This is the hub of a 78 g toy quadcopter, 200,000 a year. Measured from its centre, with x forward and z = 0 on the booms' axis, it holds four 3 mm square carbon booms at 45° to x, their inner ends 13 mm out; each brings 6 N upward at 126 mm when the aircraft drops, and must go in and come out with a plugged two-wire lead (0.6 mm wires) inside it. It carries a 36 mm square circuit board, underside at z = 4, with 1.6 mm holes 15 mm out on x and y; a cell tray, against a flat face at z = -2.5, with 1.6 mm holes at (6, 15.7) and (-6, -15.7); and two 1.2 mm supply leads at y = 9.5 and 4.9, which must not pull on their solder joints. The canopy above is 44 mm deep inside toward the front and 40 mm toward the rear, and must fit only face forward.

The booms' moments decide the shape. With 16 mm of socket, 6 N at 126 mm becomes a couple of about 6 x 105 / 10.7 = 59 N, so each socket is a 7.2 mm wide rib. The four meet in a cross, tied by a ring of 2 mm ribs on a 1 mm plate.

It is moulded in ABS. Four slides, square to each other, form the sockets. Each socket is 3.04 mm square and slit 1 mm wide along its top. The slit lets the lead pass, and a screw through two ears at the mouth draws the socket shut on the boom.

Four stands carry the board 1.4 mm above the ribs, leaving a way for the wires. Two bosses take the tray's screws. A wall at the rear has slots of 1.05 mm that pinch the 1.2 mm supply leads. A ribbed finger reaches 42 mm forward: the canopy's front clears it and its rear does not.

The part in CadQuery (millimetres):

```python
"""Centre frame, x forward. Here z = 0 is the floor under the aircraft's feet, 29 below the booms' axis."""

import math
import cadquery as cq

BOOM_Z = 29
HEADING = 225
DRAFT = 1
WALL = 1
LEAD_IN = 0.3
BOOM, BOOM_BORE = 3, 2
BOOM_FROM = 13
CLAMP_PLAY = 0.04
SLIT = 1  # each socket is slit from end to end, so that a boom goes in with its lead and plugs on
BOARD_SCREW = (1.4, 4)
CLAMP_SCREW = (1.4, 5)
PILOT = 0.8  # of the thread
CLAMP_WAY = 1.6
PLATE, PLATE_Z, PLATE_CORNER = (43, 34), BOOM_Z - BOOM / 2 - WALL, 3
SOCKET_TO, SOCKET_OUT, CHANNEL_TO, CHANNEL_W = 29, 7.2, 11.8, 2.2
EAR_L, EAR_T, EAR_TOP, CLAMP_Z = 4, 1.5, 34.8, 33.1  # EAR_T: the ear under the screw's head
RIB_TOP, RING_RIB, END_RIB_X = 31.6, 2, 12.5
TRAY_SCREWS = ((6, 15.7), (-6, -15.7))
COMB_X, COMB_T, COMB_SLOT, LEAD_Z = -20.5, 1.5, 1.05, 29.2
KEY_TO, KEY_W, KEY_TOP, KEY_RIB = 42, (7, 3), 29, 1.2  # fits only into the canopy's head, so that the face looks forward
STAND_R, STAND_D, PILOT_L = 15, 3.2, 4.2
BOARD_Z = 33
MOUNTS = ((STAND_R, 0), (0, STAND_R), (-STAND_R, 0), (0, -STAND_R))
SUPPLY_PADS = ((-15.5, 9.5), (-15.5, 4.9))
SUPPLY_WIRE = 1.2
LEAN = math.tan(math.radians(DRAFT))
FAR = 50  # past any small piece


def opening(length, width, height, draft):
    """A cutter on z = 0, centred in x and y, that widens upwards by the draft."""
    wider = 2 * height * math.tan(math.radians(draft))
    return (
        cq.Workplane()
        .rect(length, width)
        .workplane(offset=height)
        .rect(length + wider, width + wider)
        .loft(ruled=True)
    )


def boom_socket(depth, past, play):
    """A square socket along +x from its mouth at the origin, with a lead-in, and the wires' way past its floor."""
    mouth = BOOM + play + 2 * LEAD_IN
    return (
        cq.Workplane("YZ")
        .rect(mouth, mouth)
        .extrude(LEAD_IN, taper=45)
        .union(cq.Workplane("YZ").rect(BOOM + play, BOOM + play).extrude(depth))
        .union(cq.Workplane().box(depth + past, BOOM_BORE, BOOM_BORE, centered=(False, True, True)))
    )


def socket_slit(depth, past, side):
    """From the socket's axis up (side 1) or down (-1), along the socket and the wires' way."""
    near, far, reach = SLIT / 2, SLIT / 2 + 4 * BOOM * LEAN / 2, side * 4 * BOOM
    return (
        cq.Workplane("YZ")
        .polyline([(-near, 0), (near, 0), (far, reach), (-far, reach)])
        .close()
        .extrude(depth + past)
    )


BOOM_ANGLES = [90 * k - HEADING for k in range(4)]  # from +x: rear left, rear right, front right, front left
PLATE_TOP = PLATE_Z + WALL
FRAME_SOCKET = (SOCKET_TO - BOOM_FROM, BOOM_FROM - CHANNEL_TO + 0.1)
SOCKET_PLACES = [
    cq.Location((0, 0, 0), (0, 0, 1), angle) * cq.Location((SOCKET_TO, 0, BOOM_Z), (0, 0, 1), 180)
    for angle in BOOM_ANGLES
]
CLAMP_PLACES = [
    place * cq.Location((EAR_L / 2, SLIT / 2 + EAR_T, CLAMP_Z - BOOM_Z), (1, 0, 0), -90)
    for place in SOCKET_PLACES
]  # under each screw's head


def clamp_hole():
    """From under the screw's head along -z: clear through the first ear, a pilot through the second."""
    return (
        cq.Workplane(origin=(0, 0, -EAR_T - SLIT / 2))
        .circle(CLAMP_WAY / 2)
        .extrude(EAR_T + SLIT / 2 + LEAD_IN)
        .union(
            cq.Workplane(origin=(0, 0, -SOCKET_OUT))
            .circle(PILOT * CLAMP_SCREW[0] / 2)
            .extrude(SOCKET_OUT)
        )
    )


def make_ribs():
    """The cross and the ring of ribs, with the wires' channels and the supply leads' comb."""
    leads = [y for _, y in SUPPLY_PADS]
    height = RIB_TOP - PLATE_Z
    base = (0, 0, PLATE_Z)
    # The arms' bending moments meet in the ribs
    ribs = (
        cq.Workplane(origin=base)
        .rect(2 * SOCKET_TO, SOCKET_OUT)
        .extrude(height, taper=DRAFT)
        .rotate((0, 0, 0), (0, 0, 1), BOOM_ANGLES[0])
    )
    ribs = ribs.union(
        cq.Workplane(origin=base)
        .rect(2 * SOCKET_TO, SOCKET_OUT)
        .extrude(height, taper=DRAFT)
        .rotate((0, 0, 0), (0, 0, 1), BOOM_ANGLES[1])
    )
    for y in (STAND_R, -STAND_R):
        ribs = ribs.union(
            cq.Workplane(origin=(0, y, PLATE_Z)).rect(2 * STAND_R, RING_RIB).extrude(height, taper=DRAFT)
        )
    for x in (END_RIB_X, -END_RIB_X):
        ribs = ribs.union(
            cq.Workplane(origin=(x, 0, PLATE_Z)).rect(RING_RIB, 2 * END_RIB_X).extrude(height, taper=DRAFT)
        )
    channel_l = CHANNEL_TO - SOCKET_OUT / 2
    channel = opening(channel_l, CHANNEL_W, height, DRAFT).translate((CHANNEL_TO - channel_l / 2, 0, PLATE_Z))
    for angle in BOOM_ANGLES:
        ribs = ribs.cut(channel.rotate((0, 0, 0), (0, 0, 1), angle))
    ribs = ribs.cut(
        opening(CHANNEL_W, CHANNEL_W, height, DRAFT)
        .translate(base)
        .rotate((0, 0, 0), (0, 0, 1), BOOM_ANGLES[0])
    )
    # A wall, tied to the ribs, pinches the supply leads, so that a pull on the plug spares their solder joints
    ribs = ribs.union(
        cq.Workplane(origin=(COMB_X, -COMB_T / 2, PLATE_Z))
        .rect(COMB_T, max(leads) + 2 * COMB_T + COMB_SLOT / 2, centered=(True, False))
        .extrude(height, taper=DRAFT)
    )
    for y in (0, sum(leads) / 2):
        ribs = ribs.union(
            cq.Workplane(origin=(COMB_X, y, PLATE_Z))
            .rect(-END_RIB_X - COMB_X, COMB_T, centered=(False, True))
            .extrude(height, taper=DRAFT)
        )
    slot = opening(2 * COMB_T, COMB_SLOT, RIB_TOP - PLATE_TOP, DRAFT / 2)
    for y in leads:
        ribs = ribs.cut(slot.translate((COMB_X, y, LEAD_Z - SUPPLY_WIRE / 2)))
    return ribs


def make_frame():
    """A plate with four clamping sockets, a cross and a ring of ribs between them, four stands for the board and two bosses for the cell's tray."""
    frame = (
        cq.Workplane(origin=(0, 0, PLATE_Z))
        .rect(*PLATE)
        .extrude(WALL)
        .edges("|Z")
        .fillet(PLATE_CORNER)
        .union(
            cq.Workplane(origin=(0, 0, PLATE_Z))
            .polyline([
                (STAND_R, -KEY_W[0] / 2),
                (KEY_TO, -KEY_W[1] / 2),
                (KEY_TO, KEY_W[1] / 2),
                (STAND_R, KEY_W[0] / 2),
            ])
            .close()
            .extrude(WALL)
        )
        .union(make_ribs())
    )

    # the key's rib
    key_rib = (
        cq.Workplane(origin=(END_RIB_X, 0, PLATE_TOP))
        .rect(KEY_TO - END_RIB_X, KEY_RIB, centered=(False, True))
        .extrude(RIB_TOP - PLATE_TOP, taper=DRAFT)
        .cut(
            cq.Workplane("XZ")
            .polyline([(STAND_R, RIB_TOP), (KEY_TO, KEY_TOP), (KEY_TO, FAR), (STAND_R, FAR)])
            .close()
            .extrude(FAR, both=True)
        )
    )
    frame = frame.union(key_rib)

    for x, y in MOUNTS:
        frame = frame.union(
            cq.Workplane(obj=cq.Solid.makeCone(
                STAND_D / 2 + 0.1, STAND_D / 2, BOARD_Z - PLATE_TOP, cq.Vector(x, y, PLATE_TOP)
            ))
        )
    frame = frame.cut(
        cq.Workplane(origin=(0, 0, BOARD_Z - PILOT_L))
        .pushPoints(MOUNTS)
        .circle(PILOT * BOARD_SCREW[0] / 2)
        .extrude(PILOT_L)
    )
    for x, y in TRAY_SCREWS:
        frame = frame.union(
            cq.Workplane(obj=cq.Solid.makeCone(
                STAND_D / 2 + 0.1, STAND_D / 2, RIB_TOP - PLATE_Z, cq.Vector(x, y, PLATE_Z)
            ))
        )
    frame = frame.cut(
        cq.Workplane(origin=(0, 0, PLATE_Z))
        .pushPoints(TRAY_SCREWS)
        .circle(PILOT * CLAMP_SCREW[0] / 2)
        .extrude(PILOT_L)
    )

    # Each socket ends in two ears, and a screw across the slit draws it onto the boom
    edge = (RIB_TOP - PLATE_Z) * LEAN + 0.02
    ears_w = SOCKET_OUT / 2 - edge + SLIT / 2 + EAR_T
    ears = (
        cq.Workplane(origin=(SOCKET_TO - EAR_L / 2, SOCKET_OUT / 2 - edge - ears_w / 2, RIB_TOP))
        .rect(EAR_L - 2 * edge, ears_w)
        .extrude(EAR_TOP - RIB_TOP, taper=DRAFT / 2)
    )
    for angle in BOOM_ANGLES:
        frame = frame.union(ears.rotate((0, 0, 0), (0, 0, 1), angle))

    socket = boom_socket(*FRAME_SOCKET, CLAMP_PLAY).union(socket_slit(*FRAME_SOCKET, 1)).val()
    for place in SOCKET_PLACES:
        frame = frame.cut(cq.Workplane(obj=socket.moved(place)))
    screw_hole = clamp_hole().val()
    for place in CLAMP_PLACES:
        frame = frame.cut(cq.Workplane(obj=screw_hole.moved(place)))
    return frame


result = make_frame()
```
